A propeller guard on a cargo drone needs a brace from the arm's side to the hoop's far end, 40 a year. With the origin on the propeller axis at the arm's mid-height, the brace starts in a 13.0 mm bonding groove that runs along x from (-220, 21.5, 11.5) to x = -173. From x = -157 a web at 25 degrees to x supports it as far as (-54, 70, 27). It ends on a shoulder at (257, 195, 106), over a spigot 11.4 mm in diameter and 18 long, directed along (0.40, 0.56, 0.72). Blades sweep a 254 mm radius above and below; stay within 80 mm of the mid-plane until 260 mm out. Expect about 12.5 N m of bending when the guard meets a wall, and outdoor use.

The simplest route that meets both ends has three bends. The tube leaves the groove, follows the web's line on to z = 36, runs out almost level to z = 29 at the edge of the propeller's circle, and only there turns up to the spigot. Its skin stays below z = 50 inside that circle, well clear of the blades.

I use 6061-T6 tube, 12.7 x 0.5 mm, which fits the groove and the spigot with 0.15 mm of glue. At 12.5 N m it sees 12.5 / 0.056 = 223 MPa, against a yield near 275. A 0.4 mm wall would bring it almost to yield.

The tube is draw-bent at a radius of 51 mm throughout, four times its diameter, so a single die serves. It is then anodised. Bonding keeps holes out of a wall this thin.

The part in build123d (millimetres):

```python
"""Left straight stay."""

from build123d import *

BOND = 0.15  # glue line
NECK_W = 30
RAIL_Z = 124
HOOP = [(-77, -337, 0), (18, -330, 111), (258, -171, RAIL_Z), (309, 92, RAIL_Z), (256, 225, RAIL_Z)]  # corners of the upper rail, from tail to nose
STAY_D = 12.7
STAY_WALL = 0.5
STAY_BEND = 51
STAY_START = -220
STAY_TURN = -157
STAY_Z = 11.5
STAY_ANGLE = 25
STAY_KINKED, STAY_STRAIGHT = [(56, -32), (196, -52)], [(179, 36)]  # corners: distance from that turn, and height
STAY_SWEEP, STAY_KNEE = (134, 122, -50), (214, 135, 29)
STAY_MEETS, STAY_COLLAR = 0.85, 18  # share of the way along the front run, and the length of the cone on which the tube stops


def between(a, b, share):
    return tuple(p + (q - p) * share for p, q in zip(a, b))


STAY_TOP = Vector(*between(HOOP[3], HOOP[4], STAY_MEETS)[:2], RAIL_Z - 5)
STAY_WAY = (STAY_TOP - Vector(STAY_KNEE)).normalized()  # of the upper stay's last run
STAY_Y = NECK_W / 2 + BOND + STAY_D / 2
STAY_PLANE = Plane(Pos(STAY_TURN, STAY_Y, 0) * Rot(0, 0, STAY_ANGLE) * Location(Plane.XZ))


def stay_corners(kinked, hand):
    """From the arm to the nose; hand is 1 for a left stay and -1 for a right one."""
    up = -1 if kinked else 1
    out = [STAY_PLANE.from_local_coords(corner) for corner in (STAY_KINKED if kinked else STAY_STRAIGHT)] + [Vector(STAY_SWEEP)] * kinked
    ends = [Vector(p.X, p.Y, up * p.Z) for p in (Vector(STAY_KNEE), STAY_TOP - STAY_WAY * STAY_COLLAR)]
    corners = [Vector(x, STAY_Y, up * STAY_Z) for x in (STAY_START, STAY_TURN)] + out + ends
    return [Vector(p.X, p.Y, hand * p.Z) for p in corners]


corners = stay_corners(False, 1)
outside = STAY_D
bore = STAY_D - 2 * STAY_WALL

with BuildPart() as tube:
    with BuildLine() as path:
        FilletPolyline(*corners, radius=STAY_BEND)
    with BuildSketch(Plane(corners[0], z_dir=(1, 0, 0))):
        Circle(outside / 2)
        if bore:
            Circle(bore / 2, mode=Mode.SUBTRACT)
    sweep(path=path.line)

result = tube.part
```
